Design the link that turns on a robot's base and carries its shoulder; 1,000 a year, indoors. Datum: turning axis and floor, x forward, y to the far side.

- Reducer 1, below: flange face at z 150, body 190, twelve M10 on a 214 circle, with a 6 mm pin midway between the front two. Above it a 190 plate, top at z 191, has six M6 at radius 84, at 20, 160, 200, 256, 284 and 340° from x toward y. It carries motor 1, 130 square, up to z 341, inserted from below.
- Shoulder axis: x 150, z 505. Reducer 2: flange face at y −58, same body, screws and pin. Motor 2 at y −17: pilot 110, four M8 on a 145 circle, 35 × 52 × 7 seal.
- A 36 mm cable sleeve rises behind, at radius 144, and leaves toward the arm on the near side in a 42 conduit.
- A dog on the near side, radius 191 to 221, reaches down to z 172 for the turn stop.
- Stops for the lower arm: 14 kN, 2° past its travel of 110° back and 155° forward from upright.

Shoulder peak is 2690 N m; the loaded arm's weight tilts the head by 1120 N m.

Motor 1 fills the middle, so the shoulder can't stand on a plain closed column. I put it on a wall at the near side and a part-hollow column in front, which form an L round the motor's well. A conical haunch ties the top of the wall to the shoulder housing behind reducer 2.

This hollow shape, at 1,000 a year, suits a cored sand casting. Ductile iron gives stiffness and takes the blows at the stops. Most surfaces have at least 1.5° of draft, and machined faces carry stock, mostly 3 mm.

The lower body has walls of about 15 mm, but about 8.5 mm in the skirt round its foot and 26 mm in the step above that. The partition between reducer 2 and motor 2 is 15 mm too. The motor's M8 holes are blind and end 1.3 mm short of the grease behind it. The housing is 242 mm across, just over the reducer's flange.

The cable slot in the floor is 40 mm wide, 2 mm clear of the sleeve each side. The turn dog and the arm's front stop block are cast on, and three bosses take lifting eyes.

The part in CadQuery (millimetres):

```python
"""Turning head."""

import math
import cadquery as cq


def top(z, x=0, y=0):
    return cq.Plane((x, y, z), (1, 0, 0), (0, 0, 1))


def under(z, x=0, y=0):
    return cq.Plane((x, y, z), (1, 0, 0), (0, 0, -1))


def near(y, x=0, z=0):
    return cq.Plane((x, y, z), (1, 0, 0), (0, -1, 0))


def far(y, x=0, z=0):
    return cq.Plane((x, y, z), (1, 0, 0), (0, 1, 0))


def front(x, y=0, z=0):
    return cq.Plane((x, y, z), (0, 1, 0), (1, 0, 0))


def offset(on, distance):
    return cq.Plane(on.toWorldCoords((0, 0, distance)), on.xDir, on.zDir)


def polar(r, angle):
    return r * math.cos(math.radians(angle)), r * math.sin(math.radians(angle))


def ring(d, count, first=0):
    return [polar(d / 2, first + 360 * k / count) for k in range(count)]


SHOULDER_X, SHOULDER_Z = 150, 505
PITCH = {3: 0.5, 4: 0.7, 5: 0.8, 6: 1.0, 8: 1.25, 10: 1.5, 12: 1.75}
CENTRE = [(0, 0)]
DRAFT = 1.5
STOCK = 3  # on cast faces that are machined
LEAD_IN = 0.5
DOWEL = (6, 16)
ZERO_PIN = 6

# Two-stage cycloidal reducer; z runs from the carrier's output face toward the motor.
BODY, FLANGE, FLANGE_Z = 190, 238, 42
CASE_PCD, CASE_SCREW = 214, 10
MOTOR_Z = 83
HUB = 35  # of the input gear, where the oil seal runs
SEAL = 52
SEAL_WIDTH = 7

# AC servo motor
FRAME, PILOT, MOTOR_PCD, MOTOR_SCREW, SOCKET = 130, 110, 145, 8, 22

TURN_Z = 108
HARNESS_R = 144
HARNESS_D = 36
CLIP_ARM = 28
HEAD_CLIP = (-98, -66)
TURN_DOG, TURN_DOG_R = (30, 25, 3), 191  # its size, and its inner radius

TURN_ZERO, ZERO_MARK = polar(182, 60), -15
SKIRT_R, SKIRT_Z, STEP_R, STEP_Z = 224, (172, 196), 204, 218
TUB_R, TUB_Z, HEAD_WALL = 178, 300, 15
HEAD_FLOOR = 208
WELL = ((-86, -72, 20), (72, -72, 20), (72, 122, 30), (-86, 122, 45))  # round motor 1
SHOULDER_Y, HOUSING_R = -100, 121  # carrier face of reducer 2
BUTTRESS = [(270, -118, 156, -120, -74, 72, -74, 50), (325, -106, 184, -96, -66, 62, -74, 42), (366, -92, 208, -91, -60, 38, -74, 34),
            (407, -75, 226, -90, -56, 6, -74, 22), (448, -56, 236, -90, -54, -18, -68, 13), (489, -46, 236, -90, -53, -23, -54, 10), (530, -42, 226, -90, -52, -25, -46, 9)]
HAUNCH, HAUNCH_X = ((175, -77), (115, -31)), 80
STOP_BLOCK = (76, 122, -140, 334)  # from x, to x, near y, top
STOP_PAD = (30, 20, 20)  # diameter, height, length of the stud; solid polyurethane, which the drive's peak of 14 kN squeezes by a quarter
EYE_SPOTS, EYE_Z = [(-128, -70), (-104, 122), (50, -40)], (342, 314, 596)
EYE_BOSSES = ((38, TUB_Z - 30), (38, TUB_Z - 30), (33, 550))  # diameter and height of the foot
PORT = (-18, -134, 298)
PORT_WAY = (0.53, -0.65, 0.55)
PORT_H, PORT_PLANE = 22, cq.Plane(PORT, cq.Vector(0, 0, 1).cross(cq.Vector(PORT_WAY)), PORT_WAY)
GLAND_D = 38
GLAND_COLLAR = (49, 16)
GLAND_SPOTS = ring(60, 2)
GLAND_FACE = offset(PORT_PLANE, PORT_H)
SLOT_W = HARNESS_D + 4  # the harness comes up through the floor here

TURN_MOTOR_Z = TURN_Z + MOTOR_Z
SHOULDER_WALL = 15
TURN_CASE = under(TURN_Z + FLANGE_Z)
SHOULDER_CASE = near(SHOULDER_Y + FLANGE_Z, SHOULDER_X, SHOULDER_Z)
SHOULDER_MOTOR = far(SHOULDER_Y + MOTOR_Z, SHOULDER_X, SHOULDER_Z)
STOP_SEATS = [front(STOP_BLOCK[1], -120, 316), cq.Plane(cq.Location((-86, -120, 314), (0, -22, 0)))]
TURN_ZERO_Z, SHOULDER_ZERO_R = 236, 140
LOOP_END = 135  # a clip under the floor holds the whole harness at this angle, ahead of the slot and of every branch


def outline(points, on):
    """A closed wire through the corners (u, v) or (u, v, radius)."""
    path = cq.Workplane(on)
    corners = [cq.Vector(p[0], p[1], 0) for p in points]
    for i, corner in enumerate(corners):
        radius = points[i][2] if len(points[i]) > 2 else 0
        start = corner
        if radius:
            back = (corners[i - 1] - corner).normalized()
            ahead = (corners[(i + 1) % len(corners)] - corner).normalized()
            half = back.getAngle(ahead) / 2
            start = corner + back * (radius / math.tan(half))
            end = corner + ahead * (radius / math.tan(half))
            middle = corner + (back + ahead).normalized() * (radius / math.sin(half) - radius)
        path = path.lineTo(start.x, start.y) if i else path.moveTo(start.x, start.y)
        if radius:
            path = path.threePointArc((middle.x, middle.y), (end.x, end.y))
    return path.close()


def patch(size, on, at=(0, 0)):
    """A circle of that diameter, or a rectangle (width, length, corner radius)."""
    if not isinstance(size, tuple):
        return cq.Workplane(on).moveTo(*at).circle(size / 2)
    (width, length, radius), (u, v) = size, at
    return outline([(u + i * width / 2, v + j * length / 2, radius) for i, j in ((-1, -1), (1, -1), (1, 1), (-1, 1))], on)


def spin(profile, on=top(0)):
    """Revolves the corners (radius, height, rounding) about the plane's z."""
    return outline(profile, cq.Plane(on.origin, on.xDir, on.yDir * -1)).revolve(360, (0, 0, 0), (0, 1, 0))


def drafted(face, height, edge=0, draft=DRAFT):
    """A solid drawn from the face with the foundry's draft, its upper edge rounded."""
    lump = face.extrude(height, taper=draft)
    return lump.faces(">Z").edges().fillet(edge) if edge else lump


def holes(on, spots, d, depth, drill, drill_depth):
    """Blind holes in the plane `on`, whose z points out of the metal, with the drill's point below them."""
    r, core = d / 2, drill / 2
    point = core * math.tan(math.radians(20))
    tool = spin([(0, 0), (r, 0), (r, -depth), (core, -depth), (core, -drill_depth), (0, -drill_depth - point)]).val()
    return cq.Workplane(on).pushPoints(spots).eachpoint(lambda loc: tool.moved(loc), True)


def tapped(on, spots, d, depth):
    return holes(on, spots, d, depth, round(d - PITCH[d], 2), depth + 2 * PITCH[d])


def dowel_hole(on, spot):
    return holes(on, [spot], DOWEL[0], DOWEL[1] / 2, DOWEL[0] - 0.2, DOWEL[1] / 2 + 1)


def through_hole(on, spot, d, depth):
    return cq.Workplane(on).pushPoints([spot]).circle(d / 2).extrude(-depth - 0.5)


def fit_bore(on, d, depth):
    """An H7 bore below the plane, with a lead-in chamfer at its mouth."""
    r = d / 2
    return spin([(0, -depth), (r, -depth), (r, -LEAD_IN), (r + LEAD_IN, 0), (0, 0)], on)


def case_seat(on, depth):
    """The face, bore, dowel and threads that take a reducer's case."""
    return [patch(FLANGE + 7, on).extrude(STOCK),
            fit_bore(on, BODY, depth),
            dowel_hole(on, (CASE_PCD / 2, 0)),
            tapped(on, ring(CASE_PCD, 12, 15), CASE_SCREW, CASE_SCREW + 7)]


def motor_seat(on, wall):
    """Pilot, oil seal bore and threads for a main motor; the threads stop short of the grease behind the wall."""
    return [fit_bore(on, PILOT, 4),
            fit_bore(offset(on, -4), SEAL, SEAL_WIDTH + 1),
            patch(HUB + 7, offset(on, -wall - 2)).extrude(wall - 3 - SEAL_WIDTH),
            tapped(on, ring(MOTOR_PCD, 4, 45), MOTOR_SCREW, wall - 5)]


def gland_flange(on, margin=0):
    """Two ears and a hub, joined by their common tangents."""
    x, hub, ear = GLAND_SPOTS[0][0], GLAND_COLLAR[0] / 2 + margin, 6 + margin
    angle = math.degrees(math.acos((hub - ear) / x))
    (hx, hy), (ex, ey) = polar(hub, angle), polar(ear, angle)
    return (cq.Workplane(on)
            .moveTo(x + ex, ey).lineTo(hx, hy).threePointArc((0, hub), (-hx, hy))
            .lineTo(-x - ex, ey).threePointArc((-x - ear, 0), (-x - ex, -ey))
            .lineTo(-hx, -hy).threePointArc((0, -hub), (hx, -hy))
            .lineTo(x + ex, -ey).threePointArc((x + ear, 0), (x + ex, ey))
            .close())


def buttress_section(z, back, nose, near_back, near_nose, far_y, inner_y, radius):
    """An L round the well of motor 1: a wall on the near side, a column in front."""
    well_x, step = WELL[1][0] + 2, min(16, (far_y - inner_y) / 2 - 1)
    return outline([(back, near_back, 7), (70, near_back, 60), (nose, near_nose, radius), (nose, far_y, radius),
                    (well_x, far_y, step), (well_x, inner_y, step), (back, inner_y, 7)], top(z))


def loft(sections):
    return cq.Workplane(obj=cq.Solid.makeLoft([section.val() for section in sections]))


def haunch():
    """A cone about axis 2, from the top of the wall round to the column."""
    foot, crest = HAUNCH
    cone = spin([(0, foot[1]), foot, crest, (0, crest[1])], far(0, SHOULDER_X, SHOULDER_Z))
    return cone.intersect(patch((2 * HAUNCH_X, 2 * TUB_R, 5), top(TUB_Z)).extrude(BUTTRESS[-1][0] - TUB_Z))


def at_foot(edge):
    """Whether the edge is where the buttress meets the tub."""
    box = edge.BoundingBox()
    return edge.geomType() != "CIRCLE" and box.zmin > BUTTRESS[0][0] - 1 and box.zmax < TUB_Z + 1


def head_skin():
    x0, x1, stop_y, stop_z = STOP_BLOCK
    face = SHOULDER_CASE.origin.y - STOCK
    depth = SHOULDER_MOTOR.origin.y + STOCK - face
    head = spin([(0, SKIRT_Z[0]), (SKIRT_R, SKIRT_Z[0]), (SKIRT_R - 1, SKIRT_Z[1], 8), (STEP_R + 1, SKIRT_Z[1] + 1, 5), (STEP_R, STEP_Z, 10),
                 (TUB_R, STEP_Z + 2, 12), (TUB_R - 4, TUB_Z, 30), (0, TUB_Z)], cq.Plane((0, 0, 0), (-1, 0, 0), (0, 0, 1)))
    head = head.union(loft([buttress_section(*row) for row in BUTTRESS]))
    head = head.edges().filter(at_foot).fillet(12)
    head = head.union(haunch())
    head = head.union(spin([(0, 0), (HOUSING_R, 0), (HOUSING_R, 30, 5), (93, depth), (0, depth)], far(face, SHOULDER_X, SHOULDER_Z)))
    wall_top = BUTTRESS[-1][0]
    run_out = (SHOULDER_X - math.sqrt(HOUSING_R ** 2 - (wall_top - SHOULDER_Z) ** 2), face + 13, wall_top)
    head = head.edges("|Y").edges(cq.selectors.NearestToPointSelector(run_out)).fillet(10)  # the top of the wall runs out into the housing
    head = head.union(drafted(patch((36, 24, 5), top(SHOULDER_Z + 100), (SHOULDER_X, face + 17)), 52, 3))  # lug for the zero pin
    head = head.union(drafted(patch((24, 20, 5), top(SHOULDER_Z + 80), (SHOULDER_X - 56, face + 17)), 70, 3))
    head = head.union(drafted(patch((x1 - x0, 70, 5), top(STEP_Z - 4), ((x0 + x1) / 2, stop_y + 35)), stop_z - STEP_Z + 4, 3, 0))
    for spot, z, (d, foot) in zip(EYE_SPOTS, EYE_Z, EYE_BOSSES):
        head = head.union(drafted(patch(d, top(foot), spot), z - foot, 1.5, 3))
    head = head.union(spin([(0, -56), (33, -56), (32, PORT_H, 3), (0, PORT_H)], PORT_PLANE))
    head = head.union(gland_flange(GLAND_FACE, 2).extrude(-44))
    head = head.cut(patch(GLAND_COLLAR[0] + 6, GLAND_FACE).extrude(GLAND_COLLAR[1] + 4, taper=-20))
    mark = cq.Plane((0, 0, SKIRT_Z[0]), (*polar(1, ZERO_MARK), 0), (0, 0, 1))
    head = head.union(drafted(patch((14, 30, 4), mark, (SKIRT_R - 4, 0)), SKIRT_Z[1] - SKIRT_Z[0] - 2, 2))  # pad for the zero mark
    head = head.union(spin([(0, -32), (21, -32), (18, 0, 2), (0, 0)], STOP_SEATS[1]))
    head = head.union(patch(FLANGE + 6, top(SKIRT_Z[0])).extrude(TURN_CASE.origin.z - STOCK - SKIRT_Z[0]))
    bore = BODY / 2 - STOCK
    return head.cut(spin([(0, -26), (bore - 1, -26, 3), (bore, 0), (FLANGE / 2 + 6, 0, 2), (FLANGE / 2 + 9, 50), (0, 50)], offset(SHOULDER_CASE, STOCK)))


def head_hollow():
    """The room for motor 1 and the harness, open above, below and at the conduit's port."""
    seat, inner, roof = TURN_CASE.origin.z - STOCK, TUB_R - HEAD_WALL, TUB_Z - HEAD_WALL
    room = spin([(0, HEAD_FLOOR), (inner, HEAD_FLOOR, 2), (inner - 3, roof, 16), (0, roof)])
    room = room.union(outline(WELL, top(roof - 20)).extrude(HEAD_WALL + 34))
    room = room.union(patch((FRAME + 10, FRAME + 28, 18), top(TURN_MOTOR_Z - 4), (0, 9)).extrude(HEAD_FLOOR - TURN_MOTOR_Z + 5))
    room = room.union(patch((40, SOCKET + 8, 6), top(TURN_MOTOR_Z - 4), (-FRAME / 2, 0)).extrude(HEAD_FLOOR - TURN_MOTOR_Z + 5))  # the motor goes in from below, and its sockets pass here
    room = room.union(loft([patch(size, top(z), at) for size, z, at in (((56, 96, 24), roof - 20, (120, 0)), ((70, 92, 26), 330, (128, -4)), ((76, 44, 20), 368, (132, -16)))]))
    room = room.union(patch(GLAND_D, offset(PORT_PLANE, -66)).extrude(PORT_H + 92))
    room = room.union(spin([(FLANGE / 2 + 2, seat), (FLANGE / 2 + 2.8, TURN_MOTOR_Z + 2, 6), (SKIRT_R - 33, TURN_MOTOR_Z + 2, 6), (SKIRT_R - 25, SKIRT_Z[1] - 8, 6),
                            (SKIRT_R - 9, SKIRT_Z[1] - 8, 3), (SKIRT_R - 8, seat)]))
    dog = cq.Plane((0, -TURN_DOG_R - TURN_DOG[0] / 2, TURN_MOTOR_Z + 3), (0, -1, 0), (0, 0, -1))
    room = room.cut(drafted(patch(TURN_DOG, dog), TURN_MOTOR_Z + 3 - SKIRT_Z[0]))
    room = room.union(drafted(patch(BODY - 2 * STOCK, top(seat)), TURN_MOTOR_Z - seat - STOCK))
    outside, inside = HARNESS_R + SLOT_W / 2, HARNESS_R - SLOT_W / 2
    slot = (cq.Workplane(top(TURN_MOTOR_Z - 10))
            .moveTo(*polar(outside, 150))
            .threePointArc(polar(outside, 170), polar(outside, 190))
            .tangentArcPoint(polar(inside, 190), relative=False)
            .threePointArc(polar(inside, 170), polar(inside, 150))
            .tangentArcPoint(polar(outside, 150), relative=False)
            .close()
            .extrude(HEAD_FLOOR - TURN_MOTOR_Z + 12))
    return room.union(slot)


def head_cuts():
    loop = cq.Plane((0, 0, TURN_MOTOR_Z + 2), (*polar(1, LOOP_END), 0), (0, 0, -1))
    return [
        *case_seat(TURN_CASE, MOTOR_Z - FLANGE_Z),
        tapped(under(TURN_MOTOR_Z), [polar(84, a) for a in (-20, 20, 76, 104, 160, 200)], 6, 10),  # plate screws
        *case_seat(SHOULDER_CASE, MOTOR_Z - FLANGE_Z - SHOULDER_WALL),
        patch(180, SHOULDER_MOTOR).extrude(24),  # motor face
        *motor_seat(SHOULDER_MOTOR, SHOULDER_WALL),
        through_hole(SHOULDER_MOTOR, (0, -78), 10, SHOULDER_WALL),  # grease port
        through_hole(under(TURN_MOTOR_Z + 2, *TURN_ZERO), (0, 0), ZERO_PIN, TURN_ZERO_Z - TURN_MOTOR_Z - 2),
        through_hole(SHOULDER_CASE, (0, SHOULDER_ZERO_R), ZERO_PIN, 26),
        *[tapped(top(z), [spot], 10, 20) for spot, z in zip(EYE_SPOTS, EYE_Z)],  # lifting eyes
        *[tapped(seat, CENTRE, 8, STOP_PAD[2] + 2) for seat in STOP_SEATS],  # stop pads
        tapped(top(TUB_Z), [(-96, -36), (-96, 82), (8, 131), (82, 97)], 5, 8),  # cover screws
        tapped(top(HEAD_FLOOR, *HEAD_CLIP), [polar(CLIP_ARM, 45)], 5, 9),  # harness clip
        tapped(loop, [(HARNESS_R + CLIP_ARM, 0)], 5, 9),  # loop clip
        tapped(GLAND_FACE, GLAND_SPOTS, 5, 9.5),  # gland screws
    ]


def make_turning_head():
    head = head_skin().cut(head_hollow())
    for tool in head_cuts():
        head = head.cut(tool)
    return head


result = make_turning_head()
```
